A survey drone's lift propellers hang under its booms, and this piece sets each one at its distance from the motor. The motor's flat face lies 13.5 mm below the boom; in flight the blades bend up toward the boom, so the hub must run at least 30 mm below it. The motor has a central pilot 9.96 mm across and 3 mm high, and four M3 threads on a 23 mm circle. The propeller's hub is 36 mm across and 9 mm thick, with a 10.02 mm bore and the same four holes; a cap clamps it from below with long screws. The drive peaks at 3.2 N m and 6,500 rpm, and thrust presses the hub toward the motor with 103 N. Rain and dust. Make 400 a year.

At 6,500 rpm the propeller must run true, so both centring faces should share one axis. That makes this a turned part, in aluminium 6061-T6 for low mass, anodised against rain.

The body is 20 mm long, which puts the hub 33.5 mm below the boom. A 10 mm recess, 3.5 mm deep, sits over the motor's pilot without touching its end. At the other end a 9.96 mm spigot centres the propeller. It is 6 mm high, less than the hub's 9 mm, so the cap clamps the hub and not the spigot.

The body is 30 mm across, which leaves 1.9 mm outside the four 3.2 mm holes. These are drilled in a jig. Peak torque is 3.2 / 0.0115 = 278 N at their circle, or 70 N a screw, and clamping friction takes much of it. A 6 mm bore through the middle saves weight.

The part in build123d (millimetres):

```python
"""Propeller spacer. z runs from the motor's bell to the propeller. It sits on the bell's pilot, and its spigot centres the propeller."""

import math
from build123d import *

PROP_PCD = 23
PILOT = 10
SPACER = (30, 20)


def sin(degrees):
    return math.sin(math.radians(degrees))


def cos(degrees):
    return math.cos(math.radians(degrees))


def ring_of(pcd, start=45):
    return [(pcd / 2 * cos(start + 90 * k), pcd / 2 * sin(start + 90 * k)) for k in range(4)]


def turned(*profile):
    with BuildPart() as part:
        with BuildSketch(Plane.XZ):
            Polygon(*profile, align=None)
        revolve(axis=Axis.Z)
    return part.part


SPIGOT, RECESS = 6, 3.5

r, pilot, end = SPACER[0] / 2, PILOT / 2, SPACER[1] + SPIGOT
with BuildPart() as part:
    add(turned((3, RECESS), (pilot, RECESS), (pilot, 0), (r - 0.5, 0), (r, 0.5), (r, SPACER[1] - 0.5), (r - 0.5, SPACER[1]), (pilot - 0.02, SPACER[1]),
               (pilot - 0.02, end - 0.5), (pilot - 0.52, end), (3, end)))
    with Locations(ring_of(PROP_PCD)):
        Hole(1.6)

result = part.part
```
